A cement mixer's tilting yoke hangs between two uprights, one at each end. This part is the upright; one design must serve both ends. Heights are from the ground, sideways positions from the upright's centreline.

- Pivot: a 50.8 mm round sleeve on the tilt axis, at 935 mm, 40 mm long and flush with the outer face. Below it a plug 46.2 mm wide and 45.2 mm deep reaches down to 855 mm, held by an M8 cross bolt at 885 mm, 4 mm outward.
- Foot: clasped by a channel 51.3 mm wide inside, whose top is at about 499 mm. M8 cross bolts at 417 and 478 mm, 6 mm inward.
- Motor end only: an M8 cross bolt at 675 mm, 4 mm outward.
- A cross member, 41.3 mm in diameter, is welded to the inner face at 445 mm.
- Load: 1,700 N down, and 400 N sideways at the tilt axis, along the cross bolts.
- Outdoors, wet; 6,000 a year.

The plug and the channel leave room for a square tube between 46.2 mm inside and 51.3 mm outside. Stock tube of 50.8 × 2 mm fits both, with 0.6 mm of play on the plug.

I saw it 514.6 mm long, from 395 to 909.6 mm above ground. The top is then exactly one sleeve radius below the tilt axis, so the sleeve rests on the tube's outer wall and the weight doesn't hang on the cross bolt. The lower end runs 22 mm past the lowest bolt.

The sideways load bends it most at the upper foot bolt: 400 × 457 mm = 183 Nm. The section less its holes has about 5,000 mm³, so 37 MPa. Mild steel S235 is ample.

All four cross holes are 9 mm, for M8, and run the same way. Every post gets the hole at 675 mm, though only the motor end uses it; one part then serves both ends. The post is powder coated after welding.

CAD program (CadQuery, mm):

```python
"""Post. Its lower end lies on z = 0, 395 mm above ground; x points outward from its centreline.
The sizes below count heights from the ground and x from the mixer's middle."""

import cadquery as cq

M8_CLEAR = 9
AXIS_Z = 935  # tilt axis
POST, POST_WALL, POST_X, POST_LOW = 50.8, 2, 448, 395
LEG_BOLT_X, LEG_BOLT_Z = 442, (417, 478)
TOP_BOLT_X, BRACKET_BOLT_Z, PIVOT_BOLT_Z = 452, 675, 885
SLEEVE_D = 50.8
POST_TOP = AXIS_Z - SLEEVE_D / 2


def cross_holes(d, *places):
    """Through holes along y, at places in x and z."""
    return cq.Workplane("XZ").pushPoints(places).circle(d / 2).extrude(POST, both=True)


POST_HOLES = [(LEG_BOLT_X - POST_X, z - POST_LOW) for z in LEG_BOLT_Z] + [(TOP_BOLT_X - POST_X, z - POST_LOW) for z in (BRACKET_BOLT_Z, PIVOT_BOLT_Z)]

bore = (
    cq.Workplane("XY")
    .rect(POST - 2 * POST_WALL, POST - 2 * POST_WALL)
    .extrude(POST_TOP - POST_LOW)
    .edges("|Z")
    .fillet(POST_WALL)
)

post = (
    cq.Workplane("XY")
    .rect(POST, POST)
    .extrude(POST_TOP - POST_LOW)
    .edges("|Z")
    .fillet(2 * POST_WALL)
    .cut(bore)
    .cut(cross_holes(M8_CLEAR, *POST_HOLES))
)

result = post
```
